This part joins two moving risers and carries a cross axis. Datum: centre of its top face, x along the beam.

The risers stand at x = ±375, with tops 90 x 112 mm. Each has M5 threads at ±35 in x and ±47.5 in y, and two 6 mm pins at y = ±20, standing 10 mm proud. The risers sit on separate rails and must be able to turn slightly to suit them.

The axis on top is 75 mm wide and 802 mm long, with its own stiffness of 0.55 x 10⁶ mm⁴. M5 screws hold it at x = ±195 and ±320, y = ±46. A chain shelf lies flat on the left end, over part of the riser's screws, with M5 at x = -411, y = 11 and 34. A cable tray hangs on the rear edge by M4 at x = -210, -50, 110 and 270. An earth wire needs a stud.

Objects standing 24.5 mm below the top face must pass freely. The load is about 15 kg, accelerated at 19 m/s² in y. 25 a year.

The axis on top brings most of the stiffness, so the plate mainly has to be flat and take threads. I choose 15 mm aluminium 6061 plate, cut on the router. It leaves 9.5 mm over the objects below and enough edge for M4 threads 9 mm deep. Alone it would have 112 x 15³ / 12 = 31,500 mm⁴, a seventeenth of the axis.

At 838 x 112 mm it covers both risers to within 1 mm. The pin holes are 6.1 mm, so each riser has 0.1 mm of play over its 40 mm pin spacing and can square itself to its rail before the screws are tightened.

The risers' M5 heads are counterbored below the surface, because the chain shelf lies over one of them. All other M5 holes are threaded right through. One takes the earth stud, between the left riser's rear screws, and two near the front edge are spare.

The part in CadQuery (millimetres):

```python
"""Beam plate."""

import cadquery as cq

PITCH = {2: 0.4, 2.5: 0.45, 3: 0.5, 4: 0.7, 5: 0.8, 6: 1, 8: 1.25, 10: 1.5}
CLEAR_D = {2: 2.2, 2.5: 2.9, 3: 3.4, 4: 4.5, 5: 5.5, 6: 6.6, 8: 9}
CBORE_D = {2.5: 5, 3: 6.5, 4: 8.5, 5: 9.5, 6: 11}
CBORE_H = {2.5: 2.5, 3: 3.3, 4: 4.4, 5: 5.4, 6: 6.5}
SLIP_D = {2: 2.02, 3: 3.02, 4: 4.03, 6: 6.1}
AXIS_W = 75
CLAMP_W = 17
Y_SPACING = 750
RISER_L = 112
RISER_TOP_SCREWS = (70, 95)
RISER_DOWELS = 40
BEAM_L, BEAM_T, BEAM_CLAMPS, SPARE_X, SPARE_IN = 838, 15, (-320, -195, 195, 320), 272, 5.5
EARTH_AT = (-375, 47.5)
SHELF_SCREWS = [(8, -45), (8, -22)]
TRAY_SCREWS = (-210, -50, 110, 270)
SIDES = (-1, 1)


def grid(dx, dy, x=0, y=0):
    return [(x + i * dx / 2, y + j * dy / 2) for i in SIDES for j in SIDES]


def tap(part, plane, points, m, depth):
    """A blind thread; its core hole goes on for two pitches."""
    return (
        part.copyWorkplane(plane)
        .pushPoints(points)
        .circle(m / 2)
        .cutBlind(depth)
        .pushPoints(points)
        .circle((m - PITCH[m]) / 2)
        .cutBlind(depth + 2 * PITCH[m])
    )


def pair(at, pitch):
    return [at - pitch / 2, at + pitch / 2]


def beam_clamp_screws():
    return [(x, side * (AXIS_W + CLAMP_W) / 2) for x in BEAM_CLAMPS for side in SIDES]


def shelf_screws():
    return [(x - BEAM_L / 2, y + RISER_L / 2) for x, y in SHELF_SCREWS]


def spare_screws():
    return [(side * SPARE_X, SPARE_IN - RISER_L / 2) for side in SIDES]


def make_beam_plate():
    """z = 0 is its top, on which the X axis stands. The play of its dowels lets each riser square itself to its rail."""
    part = cq.Workplane("XY").rect(BEAM_L, RISER_L).extrude(-BEAM_T)
    for x in pair(0, Y_SPACING):
        part = (
            part.pushPoints(grid(*RISER_TOP_SCREWS, x))
            .cboreHole(CLEAR_D[5], CBORE_D[5], CBORE_H[5])
            .pushPoints([(x, y) for y in pair(0, RISER_DOWELS)])
            .hole(SLIP_D[6])
        )
    part = part.pushPoints(beam_clamp_screws() + shelf_screws() + spare_screws() + [EARTH_AT]).hole(5)
    rear = cq.Workplane("XZ", origin=(0, RISER_L / 2, 0))
    return tap(part, rear, [(x, -BEAM_T / 2) for x in TRAY_SCREWS], 4, 9)


result = make_beam_plate()
```
